Each hydraulic valve of this type has three flat contacts in the connector of its solenoid: two for current and one for earth. One shape must serve all three places. Lengths count from the face that the plug meets.

- Outside, fit the sockets of an EN 175301-803 form A plug: 6.3 mm wide, 0.8 mm thick, 9.5 mm long. In the earth place the contact is set 1 mm further out, so that it connects first.
- It is moulded into a plastic wall that reaches from the face to 2.5 mm behind it, and must not shift when the plug is pulled.
- Behind the wall a 1 mm lead is soldered on. The solenoid's earthed case lies 12.25 mm behind the face; in the earth place a screw head on it lies 8.75 mm behind.
- It carries up to 1 A at 24 V.
- With 3,000 valves a year, 9,000 contacts are needed.

The plug fixes the outer end, and nothing behind the wall calls for a bend. The blade is therefore a flat piece, pierced and blanked from 0.8 mm brass C260 strip. Brass conducts well, and tin plating helps the solder to take.

It is 16.5 mm long: 9.5 mm outside and 7 mm inside, which leaves 5.25 mm from a live blade to the case, and 2.75 mm from the earth blade to the screw. All corners have a 1 mm radius, so the tip enters its socket without catching.

Two 1.2 mm eyes lie on the centre line. The first is 1.75 mm behind the face. The plastic fills it and locks the blade. It spans 1.15 to 2.35 mm, or 0.15 to 1.35 mm in the earth place, so it stays within the 2.5 mm wall in both.

The second, at 5 mm, is clear of the wall in both places and takes the 1 mm lead. At an eye 5.1 x 0.8 = 4.1 mm² of brass remains, so 1 A gives only 0.25 A/mm².

The part in FreeCAD (millimetres):

```python
"""Contact blade."""

import FreeCAD as App
import Part
from FreeCAD import Vector

BLADE_W = 6.3
BLADE_T = 0.8
BLADE_OUT = 9.5
BLADE_IN = 7
BLADE_R = 1
EYE_D = 1.2
EYES = (-1.75, -5)

blade = Part.makeBox(BLADE_W, BLADE_OUT + BLADE_IN, BLADE_T,
                     Vector(-BLADE_W / 2, -BLADE_IN, -BLADE_T / 2))
corners = [e for e in blade.Edges
           if abs(e.Vertexes[0].Z - e.Vertexes[-1].Z) > BLADE_T / 2]
blade = blade.makeFillet(BLADE_R, corners)

for y in EYES:  # one keys it in the base, one takes the lead
    blade = blade.cut(Part.makeCylinder(EYE_D / 2, BLADE_T + 2, Vector(0, y, -BLADE_T / 2 - 1)))

result = blade
Part.show(result)
```
